A drone's stabilised camera tilts between two round housings, one at each end of its tilt axis. Both are open on the outside. I'd like one cap that closes either.

Zero is the housing's outer rim. The rim is 17.4 mm across, and the bore is 15.4 mm at its mouth, narrowing by 1 degree a side. In one housing sits the tilt motor, 12 mm in diameter, with its back 1.2 mm outside the rim. Its hollow shaft turns in an open 2.7 mm hole in the middle of that back, and ends 0.1 mm below the face. The cap is all that holds the motor's back: it must centre it and take its torque, up to 4 mN m. In the other housing a 1.4 mm camera cable bows out, also as far as 1.2 mm. In both, leads come through a slot 2.6 mm wide in the housing's wall, open to the rim, which the cap mustn't block.

The cap rides on the camera's roll axis, so every tenth of a gram counts. Dry weather. 600,000 a year.

What sets the shape is the motor's back, 1.2 mm beyond the rim. The cap has a floor at that height, with a seat 12.1 mm across that centres the motor, and a chamfer that leads it in. The motor is bonded there, round its edge only, as glue in the middle would lock its shaft. At a radius of 6 mm its 4 mN m is only 0.7 N, so glue is enough and screws would just add mass. The same hollow gives the camera cable its room at the other end.

A ring 15.3 mm across and 0.7 deep enters the housing's bore with about 0.05 mm of gap, and so centres the cap. It is cut away over 2.6 mm for the leads. A loose ring takes no torque, so the cap is glued to the housing, round the ring and on the rim. At a radius of 7.65 mm the motor's 4 mN m is 0.5 N there, which glue holds as well.

The face is about 1 mm thick, and the whole cap rises 2.2 mm above the rim. Its edge is 17.2 mm across, just inside the housing's, so a small mismatch doesn't stick out. I mould it in glass-filled nylon, with the face in the cavity and the motor's seat on the core.

CAD program (CadQuery, mm):

```python
"""Fork cap. Seen along z, from the housing's rim; the tilt motor's back is bonded into the port one."""

import cadquery as cq

LEAD_IN = 0.3  # chamfer where the motor enters its seat, and the ring the housing's bore
CAMERA_HALF = 9.8
HOUSING_R, HOUSING_X = 8.8, (10.2, 14.6, 16.8)
GM_D = 12
GM_H = 6

LEAD_NOTCH = 2.6

high, floor, bore = HOUSING_X[2] - HOUSING_X[1], CAMERA_HALF + GM_H - HOUSING_X[1], HOUSING_R - 1.15
cap = (
    cq.Workplane("XZ")
    .polyline([
        (0, floor), (GM_D / 2 + 0.05, floor), (GM_D / 2 + 0.05, floor - 0.4),
        (GM_D / 2 + 0.05 + LEAD_IN, floor - 0.7), (bore - 0.9, floor - 0.7),
        (bore - 0.9, -0.7), (bore - LEAD_IN, -0.7), (bore, -0.4), (bore, 0),
        (HOUSING_R - 0.45, 0), (HOUSING_R - 0.2, 0.3), (HOUSING_R - 0.3, high - 1.1),
        (HOUSING_R - 1.5, high - 0.1), (0, high),
    ])
    .close()
    .revolve(360, (0, 0), (0, 1))
)
notch = (
    cq.Workplane("XY", origin=(0, GM_D / 2, -1))
    .box(LEAD_NOTCH, HOUSING_R - GM_D / 2, 1, centered=(True, False, False))
)
cap = cap.cut(notch)  # for the lead

result = cap
```
